Three power leads leave a motor's housing through this part, which must pass any tug on them into the housing.

Heights are from the mounting face, distances from the motor's axis along the middle lead, in mm.

- Leads: bare stranded copper, 3.6 diameter, 6 apart, at height 6.2; up to 50.4 V between them.
- Splices: 5.0 diameter, from 46.5 out to 55.3.
- Housing rim: from radius 56.5 to 58.5. Its gap is 19.7 wide up to height 8.5, then 18.1 wide up to 10.
- Behind the rim, an opening 20.4 wide reaches in to radius 47.8. On each side of it a ledge at height 6 runs out to about 14 from the centreline.
- Winding overhead from 10.2; a rotor turns over the rim from 11.
- Heat from the motor, rain, dust, -20 °C.
- 1,500 a year.

The part has to grip, seal and squeeze through a gap narrower than itself, so it is rubber. EPDM stands weather, cold and warmth. It also insulates the bare leads, if the compound is an electrical grade: much carbon black makes rubber conduct. It is moulded, because the stepped holes and undercut shoulders come straight from the tool.

Each lead has a 3.6 mm hole that opens into a 5 mm socket. The splice seats on the step between them at 55.3, so an outward pull presses on rubber and not on the winding.

Two ears, 27 mm across, lie on the ledges behind the rim. They stop the block from being drawn outward or pushed down toward the mounting face.

The body is 19.6 mm wide up to 8.5, with an 18 mm neck above. Pressed in from above, it squeezes about 0.75 mm on each side, and the rim's ends then close over its shoulders. The top at 9.7 stays 0.5 mm under the winding and 1.3 mm under the rotor. One millimetre of rubber separates neighbouring splices.

The fits alone neither seal nor hold every tug. The holes are the leads' own size, the body has 0.05 mm of play on each side in the rim's gap, and only 0.75 mm of rubber on each side holds the block against an upward tug, toward the rotor. So the leads are glued into the block and the block into the housing, with a primer and adhesive made for EPDM, to which ordinary glues hardly stick.

CAD program (CadQuery, mm):

```python
"""Lead block."""

import math

import cadquery as cq

RIM_BORE_R, RIM_Z = 56.5, 10
RIB_Z = 6  # height of the ledges beside the opening
CHANNEL_R = 45
LEAD_WINDOW_R = 47.8
LEAD_WINDOW_CORNER = 3
BLOCK_W, BLOCK_END, BLOCK_ROUND = 19.6, 60, 2.8
BLOCK_Z, BLOCK_SHOULDER_Z, BLOCK_TOP, NECK_W = 1.5, 8.5, 9.7, 18  # the rim's ends snap over the shoulders, beside the neck
EAR_X, EAR_SPAN = 52.5, 27  # the ears lie on the ledges, behind the rim
BLOCK_PLAY = 0.1
PHASES = 3
LEAD_PITCH = 6
STRAND_D = 1.2
LEAD_D = 3 * STRAND_D
LEAD_START, LEAD_Z = 49, 6.2
LAP = 6
FERRULE_D = 4.4
SLEEVE_T = 0.3
SLEEVE_D, SLEEVE_END = FERRULE_D + 2 * SLEEVE_T, LEAD_START + LAP + SLEEVE_T

neck = cq.Workplane(origin=(CHANNEL_R, 0, BLOCK_SHOULDER_Z)).box(
    BLOCK_END - CHANNEL_R, NECK_W, BLOCK_TOP - BLOCK_SHOULDER_Z, centered=(False, True, False)
)
block = (
    cq.Workplane(origin=(CHANNEL_R, 0, BLOCK_Z))
    .box(BLOCK_END - CHANNEL_R, BLOCK_W, BLOCK_SHOULDER_Z - BLOCK_Z, centered=(False, True, False))
    .edges("|X and <Z")
    .fillet(BLOCK_ROUND)
    .union(neck)
)

# The inner end follows the window
plan_r, plan_y = LEAD_WINDOW_R + BLOCK_PLAY, BLOCK_W / 2 + BLOCK_PLAY
plan_x = math.sqrt(plan_r**2 - plan_y**2)
plan = (
    cq.Workplane("XY")
    .moveTo(plan_x, -plan_y)
    .lineTo(BLOCK_END + 1, -plan_y)
    .lineTo(BLOCK_END + 1, plan_y)
    .lineTo(plan_x, plan_y)
    .threePointArc((plan_r, 0), (plan_x, -plan_y))
    .close()
    .extrude(RIM_Z)
    .edges("|Z")
    .edges("<X")
    .fillet(LEAD_WINDOW_CORNER)
)
block = block.intersect(plan)

# The ears take a pull on the leads, outward or toward the mounting face
ear_r, ear_y = RIM_BORE_R - BLOCK_PLAY, EAR_SPAN / 2
ear_end = math.sqrt(ear_r**2 - ear_y**2)
ears = (
    cq.Workplane("XY", origin=(0, 0, RIB_Z))
    .moveTo(EAR_X, -ear_y)
    .lineTo(ear_end, -ear_y)
    .threePointArc((ear_r, 0), (ear_end, ear_y))
    .lineTo(EAR_X, ear_y)
    .close()
    .extrude(BLOCK_TOP - RIB_Z)
)
block = block.union(ears)

# A hole for each lead, and a socket for its splice, which seats on the step between them
for d, end in ((LEAD_D, BLOCK_END), (SLEEVE_D, SLEEVE_END)):
    holes = (
        cq.Workplane("YZ", origin=(end, 0, LEAD_Z))
        .rarray(LEAD_PITCH, 1, PHASES, 1)
        .circle(d / 2)
        .extrude(CHANNEL_R - end)
    )
    block = block.cut(holes)

result = block
```
